- Closes the box that holds a drone's speed controller; the motor stands on top of it.
- Datum: the motor's axis; X outward along the arm, Y across.
- Box rim: X -82 to 42 mm, Y ±30 mm, 6 mm corners. The controller's top is 1.5 mm below the rim.
- M3 threads in the box at X -76 mm, Y ±24 mm.
- Motor: 76 mm round foot. Its M4 screws at X ±19 mm, Y ±25 mm come up through bosses in the box that are level with the rim.
- The motor's plug points down at X 31 mm: 8 mm wide with round ends, 22 mm long across the arm. It mates as the motor is lowered.
- Load: 211 N of thrust and 8 N m of torque pass between motor and box.
- Outdoors, rinsed daily; 1,200 a year.

The motor's screws pull its foot down through the lid onto four bosses. The lid is squeezed there and doesn't have to bend, so thrust sets no thickness. What matters is an even, hard seat that won't creep under the screws. That calls for metal: a flat 2 mm sheet of 6061-T6.

The outline follows the box's rim, 124 x 60 mm, so nothing overhangs. Four 4.5 mm holes pass the motor's screws. The inner end lies beyond the motor's foot, so two M3 screws hold it down there; they also keep the box shut while the motor is off.

The plug's slot is 9 x 23 mm, half a millimetre larger all round than the plug, so the plug finds its socket and not the lid's edge.

There are no bends or threads. The lid is laser-cut, then tumbled to take off the burr.

The model, in build123d:

```python
"""Mount lid."""

from build123d import *

CLEAR = {3: 3.4, 4: 4.5, 5: 5.5}
BOX_IN = -82
BOX_OUT = 42
BOX_W = 60
MOTOR_HOLES = [(x, y) for x in (-19, 19) for y in (-25, 25)]
LID_HOLES = [(-76, -24), (-76, 24)]
LID_T = 2
PHASE_X, PHASE_PITCH, PHASE_SLOT = 31, 7, 8  # the motor plugs itself in as it is set on the lid


def outline(points, plane=Plane.XY):
    """A closed outline; a third number rounds that corner."""
    with BuildSketch(plane) as sketch:
        Polygon(*[p[:2] for p in points], align=None)
        for p in points:
            if len(p) > 2:
                fillet(sketch.vertices().sort_by_distance((*p[:2], 0))[0], p[2])
    return sketch.sketch


def box_plan(inset=0):
    return [(BOX_IN + inset, -BOX_W / 2 + inset, 6), (BOX_OUT - inset, -BOX_W / 2 + inset, 6), (BOX_OUT - inset, BOX_W / 2 - inset, 6), (BOX_IN + inset, BOX_W / 2 - inset, 6)]


def phase_slot(play=0):
    """The section of the motor's plug, across the arm."""
    with BuildSketch() as slot:
        with Locations((PHASE_X, 0)):
            SlotCenterToCenter(2 * PHASE_PITCH, PHASE_SLOT + play, rotation=90)
    return slot.sketch


with BuildPart() as lid:
    with BuildSketch():
        add(outline(box_plan()))
        for points, d in ((MOTOR_HOLES, CLEAR[4]), (LID_HOLES, CLEAR[3])):
            with Locations(*points):
                Circle(d / 2, mode=Mode.SUBTRACT)
        add(phase_slot(1), mode=Mode.SUBTRACT)
    extrude(amount=LID_T)

result = lid.part
```
